On a launcher, one upright plate carries the shot from a rod inside a slit tube to the aircraft above. All positions are from the rear dowel on the rod's axis, as ahead / up in mm.

- Rod fork, slotted to suit: 6 mm dowels at 0 / 0 and 82 / 0.
- The tube is 110 mm across outside, centred on the rod's axis, so its crown is 55 up. The slit is 8 mm wide and, with the rod held by the catch, starts 54 ahead; behind that the tube is closed.
- Roller axles, 8 mm: 119 / 33.5 and −161 / 67. Each pair of rollers brings 1.4 kN, in opposite directions.
- Cradle bolts, M5: −82, 57 and 87, all at 75 up.
- The aircraft's hook takes a nose between 73 and 83 up that ends 122 ahead. Push: 2.3 kN.
- A catch pivots at 25 / −23. It holds the plate by a face of radius 27 about that pivot, reaching down to −27, with 860 N. The catch is hardened steel.
- Low mass matters, since the plate is thrown with each shot.
- Yearly need: 100.

Everything this part meets lies in one plane, so it is a single laser-cut plate with no joints. At 5 mm it leaves 1.5 mm on each side in the slit.

A tang 20 mm high lies in the fork. From it a neck rises through the slit to the nose. A lug below carries the catch's arc face, an eye ahead takes the front axle, and a long spine runs back to the rear one.

The spine is the weak place. At the middle cradle bolt the rear rollers bend it with 1.4 kN × 218 mm = 305 N m. It is about 28 mm deep there, so the stress is 305,000 / (5 × 28² / 6) = 470 MPa. Mild steel would bend. Wear steel of 450 HB yields far above that and also stands up to the hardened catch, with no heat treatment after cutting.

The spine tapers towards the rear axle, where the moment fades, to save mass. Dowel and axle holes are drilled 0.1 mm over size; the cradle's clearance holes are cut by the laser.

The model, in CadQuery:

```python
"""Pusher blade. From the catch's pivot forward, and up from the rod's axis: a tang in the fork, a lug below for the catch, an eye ahead for the lip rollers,
a nose above for the launch hook, and a spine back to the crown rollers."""

import math
import cadquery as cq

CLEAR = {2: 2.4, 2.2: 2.5, 2.5: 2.9, 3: 3.4, 4: 4.5, 5: 5.5, 6: 6.6, 8: 8.2}


def outline(*corners):
    """A closed wire through corners (u, v) or (u, v, radius)."""
    points = [cq.Vector(*c[:2]) for c in corners]
    wire = cq.Workplane("XY")
    for k, corner in enumerate(corners):
        p = points[k]
        go = wire.lineTo if k else wire.moveTo
        if len(corner) == 2:
            wire = go(p.x, p.y)
            continue
        a, b = (points[k - 1] - p).normalized(), (points[(k + 1) % len(points)] - p).normalized()
        half, r = a.getAngle(b) / 2, corner[2]
        start, end = p + a * (r / math.tan(half)), p + b * (r / math.tan(half))
        middle = p + (a + b).normalized() * (r / math.sin(half) - r)
        wire = go(start.x, start.y).threePointArc((middle.x, middle.y), (end.x, end.y))
    return wire.close()


LIP_RIB_Z = 41
ROD_D = 25
PIN_D = 6
BLADE_T = 5
BLADE_REAR = 1498
BLADE_NECK = 1520
BLADE_FRONT = 1560
BLADE_TOP = 90
BLADE_PINS = (1458, 1540)
TANG_REAR, TANG_H = 1449, 20
CATCH_Y = 1483
CATCH_Z = -23
CATCH_R = 27
CATCH_BITE = 4
CRADLE_BOLTS, CRADLE_BOLT_Z = (1376, 1515, 1545), 75
AXLES = {"Lip tyre": (1577, 33.5), "Crown tyre": (1297, 67)}  # y, z
ROLLER_BEARING = (8, 22, 7)
NOSE_END, NOSE_TOP, NOSE_H = 1580, 83, 10  # the blade's nose, in the launch hook's notch
AXLE_D = ROLLER_BEARING[0]

(eye, eye_z), (tail, tail_z), lug, belly, boss = *AXLES.values(), CATCH_Z - CATCH_BITE, 1 - ROD_D / 2, 10
corners = [(BLADE_REAR, lug, 2), (CATCH_Y + CATCH_R - 1, lug), (CATCH_Y + CATCH_R - 1, belly, 2), (BLADE_FRONT - 12, belly, 3), (BLADE_FRONT, 0, 3),
           (eye + boss, eye_z - boss, 8), (eye + boss, LIP_RIB_Z - 0.5, 7), (BLADE_FRONT, LIP_RIB_Z - 0.5, 4),
           (BLADE_FRONT, NOSE_TOP - NOSE_H, 1.5), (NOSE_END, NOSE_TOP - NOSE_H, 1.5), (NOSE_END, NOSE_TOP, 1.5), (BLADE_FRONT, NOSE_TOP, 1.5), (BLADE_FRONT, BLADE_TOP, 3),
           (BLADE_REAR, BLADE_TOP), (CRADLE_BOLTS[0], CRADLE_BOLT_Z + 8), (tail - boss, tail_z + 8, 7), (tail - boss, tail_z - 8, 7), (BLADE_NECK, tail_z - 5, 6),
           (BLADE_NECK, 30, 10), (BLADE_REAR, TANG_H / 2, 12), (TANG_REAR, TANG_H / 2, 6), (TANG_REAR, -TANG_H / 2, 6), (BLADE_REAR, -TANG_H / 2, 3)]

# the lug's front, round about the catch
lug_front = (
    cq.Workplane("XY")
    .moveTo(CATCH_R - 5, lug)
    .lineTo(math.sqrt(CATCH_R**2 - (lug - CATCH_Z) ** 2), lug)
    .threePointArc((CATCH_R, CATCH_Z), (math.sqrt(CATCH_R**2 - (belly + 1 - CATCH_Z) ** 2), belly + 1))
    .lineTo(CATCH_R - 5, belly + 1)
    .close()
    .extrude(BLADE_T)
)

blade = outline(*[(y - CATCH_Y, *rest) for y, *rest in corners]).extrude(BLADE_T).union(lug_front)

for places, d in [
    ([(y - CATCH_Y, CRADLE_BOLT_Z) for y in CRADLE_BOLTS], CLEAR[5]),
    ([(y - CATCH_Y, 0) for y in BLADE_PINS], PIN_D + 0.1),
    ([(y - CATCH_Y, z) for y, z in AXLES.values()], AXLE_D + 0.1),
]:
    blade = blade.cut(cq.Workplane("XY").pushPoints(places).circle(d / 2).extrude(BLADE_T))

result = blade
```
